Keep fingers out of two gears under a robot track's carriage. Datum: the pinion's axis and the plate's underside; x points from the rack to the walkway, y along the track. The pinion is 137 mm across; a 210 mm boss round it reaches 16 mm down. A 100 mm felt gear sits at (−19, −210), its axle's screw ending 114 mm down. The rack lies 57 to 106 mm down, tooth tips at x = −59, with a sheet and screw heads 5 mm above it. Below is its seat, edge at x = −71, in bars with 85 mm gaps; the beam's face is at x = −103. A separate sheet, its inner face at x = −117, closes the side above the rack. The plate has M6 threads at (131, −160) and (131, 80). A 4 mm oil tube leaves the felt gear's axle toward the walkway, 53 mm down. Openings should stay under 10 mm, and it must come off from the walkway. 40 a year.

It is a tray of 2 mm DC01 sheet, laser-cut and folded, open toward the rack above a low edge, so that it slides off to the walkway after two screws. The floor runs 20 mm below the axle's screw. The side wall stands 12 mm from the boss, and the end walls clear the felt gear by 8 mm and the boss by 13.

The end walls are cut to the rack's outline, 6 mm off its teeth and seat and 8 mm above its sheet. An 8 mm slot, open at the top, lets the oil tube in.

The lip and the edge along the rack are folded first, then the ends, then the side; 5 mm reliefs keep the bends apart.

The edge along the rack is there for the gaps between the seat's bars. With a flat floor, 38 mm would stay open there between floor and beam. A hand would reach in from the walkway, from below and round the end walls, and the pinion's teeth turn only 30 mm above the floor. The edge stands 26 mm high and ends 4 mm under the rack, because the teeth are close behind it. The bed stays as it is.

The edge would catch the axle's screw as the guard slides off. A notch 20 mm wide and 5 mm deep passes 1 mm under the screw, and the loose guard can sink 5 mm more. At the notch, beside the felt gear, 9 mm stays open.

CAD program (build123d, mm):

```python
"""Gear guard. Keeps fingers from the pinion and the felt gear; its end walls follow the rack. It slides off toward the walkway.
The brief's datum, the pinion's axis at the plate's underside, lies at (-257.3, 540, -40) here; the axes point the same way."""

from build123d import *

BEAM, BEAM_TOP = 200, 900
RAIL_X = 460  # rails and beams, from the middle
BLOCK_H = 60
SEAT_T = 21
MODULE = 5
RACK_H = 39
RACK_FACE = 49
RACK_BACK_X = -355
RACK_SEAT_W = 32
RACK_Z = 870
GUARD_T = 2
FELT_Y = 330
PAN_X, PAN_Y, PAN_FLOOR, PAN_T, PAN_LIP, PAN_GAP, PAN_SLOT, PAN_SCREW_Y = -138, (270, 660), -176, 2, 24, 6, 8, (380, 620)  # guard round both gears
SKIRT_X = -374
PLATE_T = 40
REBATE = 5
BEAM_IN = RAIL_X - BEAM / 2
RAIL_Z = BEAM_TOP + SEAT_T
DECK = RAIL_Z + BLOCK_H - REBATE + PLATE_T
PITCH_LINE_X = RACK_BACK_X + RACK_H - MODULE
RACK_TOP = RACK_Z + RACK_FACE
DOWN = (0, 0, -1)
CLEARANCE = {4: 4.5, 5: 5.5, 6: 6.6, 8: 9, 10: 11, 12: 13.5, 16: 17.5, 20: 22}


def row(count, pitch, middle=0):
    return [middle + (k - (count - 1) / 2) * pitch for k in range(count)]


def block(x, y, z, radius=0, along=Axis.Z):
    """A box between the given pairs, with the edges along one axis rounded."""
    with BuildPart() as box:
        with Locations((sum(x) / 2, sum(y) / 2, sum(z) / 2)):
            Box(abs(x[1] - x[0]), abs(y[1] - y[0]), abs(z[1] - z[0]))
        if radius:
            fillet(box.edges().filter_by(along) if along else box.edges(), radius)
    return box.part


def rod(start, way, d, length):
    return Solid.make_cylinder(d / 2, length, Plane(origin=start, z_dir=way))


def folded(corners, thickness, radius, length, plane=Plane.XZ):
    """Folded sheet, from the corners of its middle line."""
    with BuildPart() as part:
        with BuildSketch(plane):
            with BuildLine():
                FilletPolyline(*corners, radius=radius + thickness / 2)
            trace(line_width=thickness)
        extrude(amount=length / 2, both=True)
    return part.part


PAN_SCREW_AT = [(PAN_X + PAN_LIP / 2, y) for y in PAN_SCREW_Y]
AXLE_PORT = -53
OVER_RACK, PAN_MID, PAN_L = RACK_TOP + GUARD_T + PAN_GAP + 2 - DECK, sum(PAN_Y) / 2, PAN_Y[1] - PAN_Y[0]

t, top, relief = PAN_T, -PLATE_T, 2 * PAN_T + 1
wall, floor, seat, teeth, under = PAN_X - t / 2, PAN_FLOOR + t / 2, RACK_SEAT_W - BEAM_IN + PAN_GAP, PITCH_LINE_X + MODULE + PAN_GAP, RACK_Z - PAN_GAP - DECK
near, far, inner = PAN_Y[0] + t / 2, PAN_Y[1] - t / 2, PAN_X - t - 0.3
edge = under + PAN_GAP - 4  # the floor's edge ends 4 mm under the rack, and closes the gaps between the seat's bars
with BuildPart() as guard:
    add(folded([(PAN_X + PAN_LIP, top - t / 2), (wall, top - t / 2), (wall, floor), (seat + t / 2, floor), (seat + t / 2, edge)], t, t, PAN_L - 2 * relief).moved(Pos(0, PAN_MID)))
    add(folded([(near, under), (near, floor), (far, floor), (far, under)], t, t, PAN_X - seat - 2 * relief, Plane.YZ).moved(Pos((PAN_X + seat) / 2, 0)))
    with BuildSketch(*(Plane.XZ.offset(-y) for y in (near, far))):
        Polygon((inner, PAN_FLOOR + relief), (inner, top - 1), (SKIRT_X + 2, top - 1), (SKIRT_X + 2, OVER_RACK), (teeth, OVER_RACK), (teeth, under), (seat, under), (seat, PAN_FLOOR + relief), align=None)
    extrude(amount=t / 2, both=True)
    add([block((PAN_X - t, PAN_X + PAN_LIP), (near + t, FELT_Y + PAN_SLOT / 2), (top - relief, top)),
         block((PAN_X - t, PAN_X), row(2, PAN_SLOT, FELT_Y), (top + AXLE_PORT - PAN_SLOT, top))], mode=Mode.SUBTRACT)  # for the oil line
    add(block((seat, seat + t), row(2, 20, FELT_Y), (edge - 5, edge)), mode=Mode.SUBTRACT)  # passes under the felt axle's screw
    add([rod((x, y, top), DOWN, CLEARANCE[6], t) for x, y in PAN_SCREW_AT], mode=Mode.SUBTRACT)

result = guard.part
```
